- Carries the seven tines of one fork in a sack gripper; the tines reach between conveyor rollers.
- Tines: 14 mm round steel rod, 100 mm apart, standing upright in this part. Each has an M6 cross thread 9 mm below its upper end, by which it is held and kept from turning. The upper ends lie flush with the part's top.
- Two swing arms, 15 mm thick, bear on the top face 165 mm either side of the middle. Each has one M8 thread pointing down.
- A hand may press 200 N on one tine's tip, 185 mm out from its upright.
- Bent tines must be replaceable one by one.
- Two forks to a gripper and two grippers to a robot: 1,200 a year. Corrosive dust.

With 1,200 a year and only straight holes to make, a sawn length of 25 mm square 6061 bar, drilled in a jig, is the cheapest form. At 640 mm it covers the outer tines, which stand 600 mm apart.

Each tine slides up into a 14.1 mm through hole. An M6 screw enters from the outer side through a 6.6 mm hole, 9 mm below the top, and threads into the tine. One screw therefore holds it up, stops it turning and frees it for replacement.

The hole leaves 5.5 mm of wall on both sides. The 200 N on a tip twists the bar with 37 N m, about 11 MPa in the full section and 30 MPa where a tine's holes weaken it, and the tine is held over the bar's whole 25 mm height.

The two 9 mm holes for the arms lie at ±165 mm, between tines, with over 20 mm of metal to the nearest one.

The part in build123d (millimetres):

```python
"""Tine bar."""

from collections import namedtuple
from math import radians, tan
from build123d import *

LEAD_IN = 0.8
EDGE_BREAK = 0.5  # on cut edges that a hand meets
PITCH = {4: 0.7, 5: 0.8, 6: 1, 8: 1.25, 10: 1.5, 12: 1.75, 16: 2, 20: 2.5}
CLEAR = {4: 4.5, 5: 5.5, 6: 6.6, 8: 9, 10: 11, 12: 13.5, 16: 17.5, 20: 22}
SUNK_HEAD = 8.96  # ISO 10642, M4
WAYS = {"+X": (1, 0, 0), "-X": (-1, 0, 0), "+Y": (0, 1, 0), "-Y": (0, -1, 0), "+Z": (0, 0, 1), "-Z": (0, 0, -1)}
Cut = namedtuple("Cut", "kind way level spots d depth frame", defaults=[Pos()])


def facing(way, level, spot=(0, 0)):
    """The place on a face, with z pointing out of it."""
    point = list(spot)
    point.insert("XYZ".index(way[1]), level)
    return Plane(tuple(point), x_dir=(0, 1, 0) if way[1] == "X" else (1, 0, 0), z_dir=WAYS[way]).location


def mouths(cut, lift=0):
    return [cut.frame * facing(cut.way, cut.level, spot) * Pos(0, 0, lift) for spot in cut.spots]


def turned(profile):
    """A body of revolution about z through (radius, z) points."""
    with BuildPart() as body:
        with BuildSketch(Plane.XZ):
            Polygon(*profile, align=None)
        revolve(axis=Axis.Z)
    return body.part


def pitch_of(cut):
    return 1 if cut.kind == "port" else PITCH[cut.d]


def drilled_depth(cut):
    """Drill and depth under a drilled, reamed or tapped hole."""
    if cut.kind in ("tap", "port"):
        return round(cut.d - pitch_of(cut) + 0.01, 1), cut.depth + 3 * pitch_of(cut)
    return round(cut.d - 0.3, 1) if cut.kind == "ream" else cut.d, cut.depth


def machine(table):
    """Cuts the faces, seats and holes of a table into the part that is being built."""
    tools = []
    for cut in table.values():
        r = cut.d / 2
        drill, deep = drilled_depth(cut)
        point = [(drill / 2, -deep), (0, -deep - drill / 2 * tan(radians(20)))]
        profile = {"face": [(r, 0), (r, cut.depth), (0, cut.depth)],
                   "tap": [(r, 0), (r, -cut.depth), (drill / 2, -cut.depth), *point],
                   "seat": [(r + LEAD_IN, 0), (r, -LEAD_IN), (r, -cut.depth), (0, -cut.depth)],
                   "sunk": [(SUNK_HEAD / 2, 0), (r, r - SUNK_HEAD / 2), *point],
                   "rim": [(r - EDGE_BREAK - 1, 1), (r - EDGE_BREAK + cut.depth, -cut.depth), (r - EDGE_BREAK + 2 * cut.depth + 1, 1)],
                   "drill": [(r, 0), *point]}.get("tap" if cut.kind == "port" else cut.kind, [(r, 0), (r, -cut.depth), (0, -cut.depth)])
        tool = turned(profile if cut.kind == "rim" else [(0, 0), *profile])
        tools += [place * tool for place in mouths(cut)]
    add(tools, mode=Mode.SUBTRACT)


SWING_ARM_Y = 165
TINE_BAR = 25
TINE_BAR_L = 640
TINES = 7
TINE_PITCH = 100
TINE_D = 14
TINE_SCREW_Z = -9
TINE_SPOTS = [(0, (k - (TINES - 1) / 2) * TINE_PITCH) for k in range(TINES)]
TINE_BAR_CUTS = {"tine holes": Cut("drill", "-Z", -TINE_BAR, TINE_SPOTS, TINE_D + 0.1, TINE_BAR + 1),
                 "tine screw holes": Cut("drill", "+X", TINE_BAR / 2, [(y, TINE_SCREW_Z) for _, y in TINE_SPOTS], CLEAR[6], TINE_BAR / 2),
                 "arm screw holes": Cut("drill", "-Z", -TINE_BAR, [(0, -SWING_ARM_Y), (0, SWING_ARM_Y)], CLEAR[8], TINE_BAR + 1)}

with BuildPart() as bar:
    with Locations((0, 0, -TINE_BAR / 2)):
        Box(TINE_BAR, TINE_BAR_L, TINE_BAR)
    machine(TINE_BAR_CUTS)

result = bar.part
```
